Each of the nine shelves in a plasma chamber is an electrode that must connect itself when pushed home and disconnect when pulled out. We need the plug for its rear edge, 540 a year.

Datum is the rear face of the shelf's hanging lip. The lip is 2 mm aluminium with a 4.5 mm hole, centred 5.5 mm above its lower edge. The lip can be reached from both sides. Straight behind the hole is a spring socket with its front face at 13 mm, a bore of 6.04 mm and a depth of 15 mm. The shelf must come to rest against that face.

In its guides the shelf can stand 1 mm to either side and 0.5 mm high as it arrives. An operator pushes with an estimated 30 N. The plug carries 13.56 MHz, sits in oxygen or argon plasma, and is washed with its shelf.

This plug must find its socket unseen, stop the shelf and stand years of rubbing. I chose 316L because it resists plasma and washing and wears better than aluminium.

It is turned from 8 mm hexagon bar. The bar's own flats stay on the middle 13 mm, where a spanner holds them while the nut is tightened. That length also sets the stop: the hexagon's end meets the socket just as the shelf is home. Its shoulder has 55 - 28 = 27 mm², so a 30 N push gives 1.1 MPa.

Beyond it the 6 mm pin reaches 11 mm into the 15 mm socket, so it can't bottom first. The last 3 mm taper to a 3 mm tip. The tip enters the bore up to 1.5 mm off centre. The shelf's play adds up to 1.12 mm and the stud can sit 0.25 mm off centre in its 4.5 mm hole, so the worst is 1.37 mm.

The 7 mm M4 stud leaves 5 mm past the lip for a 3.2 mm nut.

CAD program (build123d, mm):

```python
"""Contact pin."""

from build123d import *

ROOM_DEEP = 670
SHELF_L = 587
SHELF_Y = 25
BUS_T = 12
STANDOFF_L = 30
BUS_Y = ROOM_DEEP - STANDOFF_L - BUS_T
PIN_FLATS, PIN_HEX, PIN_STUD = 8, BUS_Y - SHELF_Y - SHELF_L - 3, 7  # the hexagon stops on the socket
RELIEF = {4: (3, 1.5), 8: (6.2, 2), 32: (30, 2.5)}  # diameter and width of the undercut behind a turned thread
CUT = Mode.SUBTRACT


def across(axis, level):
    return {"X": Plane.YZ.offset(level), "Y": Plane.XZ.offset(-level), "Z": Plane.XY.offset(level)}[axis]


def prism(sketch, axis, start, end, mode=Mode.ADD):
    extrude(across(axis, min(start, end)) * sketch, amount=abs(end - start), dir=getattr(Axis, axis).direction, mode=mode)


def circles(d, *places):
    with BuildSketch() as sketch:
        with Locations(*(places or [(0, 0)])):
            Circle(d / 2)
    return sketch.sketch


def hexagon(flats, place=(0, 0)):
    with BuildSketch() as sketch:
        with Locations(place):
            RegularPolygon(flats / 2, 6, major_radius=False)
    return sketch.sketch


def outline(*corners):
    """A polygon; a third number rounds that corner."""
    with BuildSketch() as sketch:
        Polygon(*[c[:2] for c in corners], align=None)
        for u, v, radius in (c for c in corners if len(c) == 3):
            fillet(sketch.vertices().sort_by_distance((u, v, 0))[0], radius)
    return sketch.sketch


def ring_groove(inside, wide, axis, start, end, *places):
    prism(circles(inside + 2 * wide, *places) - circles(inside, *places), axis, start, end, CUT)


def undercut(d, shoulder, way):
    """The relief between a shoulder and a thread about z that runs on that way."""
    root, wide = RELIEF[d]
    ring_groove(root, (d - root) / 2, "Z", shoulder, shoulder + way * wide)


def turned(*profile, mode=Mode.ADD):
    """A closed (r, z) profile revolved about z."""
    revolve(Plane.XZ * outline(*profile), Axis.Z, mode=mode)


with BuildPart() as pin:
    turned((0, -PIN_STUD), (1.5, -PIN_STUD), (2, 0.5 - PIN_STUD), (2, 0), (3, 0), (3, 21), (1.5, 24), (0, 24))
    undercut(4, 0, -1)
    prism(hexagon(PIN_FLATS), "Z", 0, PIN_HEX)

result = pin.part
```
